A hand-turned ring has to pull a heavy cable plug onto its socket and hold it there. All distances are from the plug's insert face.

The ring turns on a hub 99.6 mm in diameter, between a flange whose back is 6.5 mm behind and the grip's end, 9.9 mm behind. The flange is 115 mm across, with two opposite 36° gaps outside 105 mm, through which parts of the ring can pass from behind. The grip fills 108 mm inside the ring's rear.

The socket has a 104 mm collar with two opposite ramps, 116 mm across; their rear faces are caught 11 to 14 mm in front. Turning must draw the plug up at least 1.5 mm against a rubber gasket, and stay put without a latch.

Wet gloves, mud and drops are normal. Neighbouring plugs limit it to 145 mm across. Yearly need: 20,000.

Drops and 20,000 a year lead to injection-moulded polycarbonate, flame retardant like any plug housing.

A 3.0 mm web runs in the 3.4 mm gap between flange and grip, with 0.3 mm play a side on the hub. When the ring tightens, the web pushes the flange forward.

Two lugs reach in to 106 mm and overlap the socket's ramps by 5 mm. Their undersides rise 2.3 mm over 22 mm. That is 6°, which friction holds, and after 0.4 mm of end play it still draws the plug up 1.9 mm.

A window under each lug opens to the rear. The mould's core reaches through it and forms the ramp, so two plates are enough and no slide is needed.

For grip there are six finger recesses, open rearwards so that they also release from the mould. They cut into the wall and add nothing to the 128.8 mm diameter.

The part in CadQuery (millimetres):

```python
"""Bayonet ring, drawn along z: the plug's insert face is at z = 215 (FLOOR), and the socket lies toward +z."""

import math
import cadquery as cq

LENGTH = 290
WALL = 3.5
DRAFT = 0.6
PLAY, EDGE = 0.2, 0.5
SHROUD_L = 75
FLOOR = LENGTH - SHROUD_L
GASKET_T, GASKET_PROUD = 4, 1  # a socket squeezes it 25 % before its insert meets the floor
HUB_R, HUB_H = 49.8, 3.4  # the ring runs on it
GASKET_FACE = FLOOR + GASKET_PROUD
FLANGE_FRONT = GASKET_FACE - GASKET_T
FLANGE_BACK = FLANGE_FRONT - WALL
MOUTH = FLANGE_BACK - HUB_H
RING_R, RING_BACK_R, RING_BORE_R = 64.4, 62.5, 58.6
RING_FRONT, RING_BACK = 228, 188
LUG_R, LUG_W, LUG_TOP, LUG_ANGLES = 53, 29, 230, (60, 240)
PAD_W, PAD_RAMP = 39, 3
LUG_T, LUG_NOSE, LUG_RAMP = 3.5, 1.2, 22  # a self-locking ramp of 6 degrees draws the plug in
HUB_PLAY = 0.3
RECESSES = 6
RING_RECESS = dict(back=(60.4, RING_BACK), front=(61.4, 214.5), top=(64.3, 220.3), apexes=(40, 49), bevel=0.1)


def draft(height):
    return height * math.tan(math.radians(DRAFT))


def radius_at(edge, t):
    point = edge.positionAt(t)
    return math.hypot(point.x, point.y)


def turned(body, angle):
    return body.rotate((0, 0, 0), (0, 0, 1), angle)


def band(*corners):
    """Half a ring of that section, on the +x side."""
    half = cq.Workplane("XZ").polyline(corners).close().revolve(180, (0, 0, 0), (0, 1, 0))
    return turned(half, -90)


def recess(back, front, top, apexes, bevel):
    """A finger recess: its floor runs through the points (r, z), between the sides of a leaning 90 degree wedge."""
    reach, z = 30, back[1] - EDGE
    slant = cq.Vector(apexes[1] - apexes[0], 0, top[1] - z)
    wedge = cq.Wire.makePolygon(
        [cq.Vector(apexes[0], 0, z), cq.Vector(apexes[0] + reach, -reach, z), cq.Vector(apexes[0] + reach, reach, z)],
        close=True)
    cutter = cq.Solid.extrudeLinear(cq.Face.makeFromWires(wedge), slant.normalized() * (slant.Length + 1))
    return (
        cq.Workplane(obj=cutter)
        .intersect(band((back[0] - bevel, z), (top[0], z), top, front, (back[0], z + 2)))
        .edges()
        .filter(lambda e: e.Length() > reach / 2 and abs(e.positionAt(0.5).y) > 1 and radius_at(e, 0.5) < front[0])
        .fillet(1)
    )


def lug_window():
    """The room under a lug, open to the rear; its roof is the lug's ramp."""
    z, half, slope = RING_BACK - 1, LUG_W / 2 + PLAY, draft(LUG_TOP - RING_BACK)
    inner, outer = LUG_R - PLAY, RING_BORE_R
    return (
        cq.Workplane("YZ")
        .polyline([(-half - slope, z), (half + slope, z), (half, LUG_TOP - LUG_NOSE),
                   (half - LUG_RAMP, LUG_TOP - LUG_T), (-half, LUG_TOP - LUG_T)])
        .close()
        .extrude(RING_R)
        .intersect(band((inner - slope, z), (outer + slope, z), (outer, LUG_TOP), (inner, LUG_TOP)))
    )


web_front, web_back, wall = FLANGE_BACK - PLAY, MOUTH + PLAY, RING_BORE_R + 1
lug = (
    cq.Workplane("YZ")
    .polyline([(LUG_W / 2 + PLAY, web_front), (LUG_W / 2 - PLAY, LUG_TOP),
               (-LUG_W / 2 + PLAY, LUG_TOP), (-LUG_W / 2 - PLAY, web_front)])
    .close()
    .extrude(RING_R)
    .intersect(band((LUG_R - draft(LUG_TOP - web_front), web_front), (wall, web_front), (wall, LUG_TOP), (LUG_R, LUG_TOP)))
)

bore_corner = (RING_BORE_R - PLAY - draft(web_back - RING_BACK), web_back)
back_corner = (RING_BACK_R, RING_BACK)
section = (
    cq.Sketch()
    .polygon([
        (HUB_R + HUB_PLAY, web_back), bore_corner, (RING_BORE_R - PLAY, RING_BACK),
        back_corner, (RING_R, RING_FRONT - 1), (RING_R - PLAY, LUG_TOP), (RING_BORE_R, LUG_TOP),
        (RING_BORE_R - draft(LUG_TOP - web_front), web_front), (HUB_R + HUB_PLAY, web_front),
        (HUB_R + HUB_PLAY, web_back)])
    .vertices(cq.selectors.NearestToPointSelector((*bore_corner, 0))
              + cq.selectors.NearestToPointSelector((*back_corner, 0)))
    .fillet(EDGE)
)
ring = cq.Workplane("XZ").placeSketch(section).revolve(360, (0, 0, 0), (0, 1, 0))

# The rim is lowered between the lugs' pads
lowering = (
    cq.Workplane("YZ")
    .workplane(offset=-RING_R)
    .polyline([(PAD_W / 2, RING_FRONT), (RING_R + 1, RING_FRONT), (RING_R + 1, LUG_TOP), (PAD_W / 2 - PAD_RAMP, LUG_TOP)])
    .close()
    .extrude(2 * RING_R)
)
for angle in LUG_ANGLES:
    ring = ring.cut(turned(lowering, angle))
ring = (
    ring.edges()
    .filter(lambda e: min(e.positionAt(t).z for t in (0, 1)) > RING_FRONT - EDGE
            and all(radius_at(e, t) > RING_R - EDGE for t in (0, 0.5, 1)))
    .fillet(0.8)
)

for angle in LUG_ANGLES:
    ring = ring.union(turned(lug, angle))
window = lug_window()
for angle in LUG_ANGLES:
    ring = ring.cut(turned(window, angle))

finger_recess = recess(**RING_RECESS)
for i in range(RECESSES):
    ring = ring.cut(turned(finger_recess, i * 360 / RECESSES))

result = ring
```
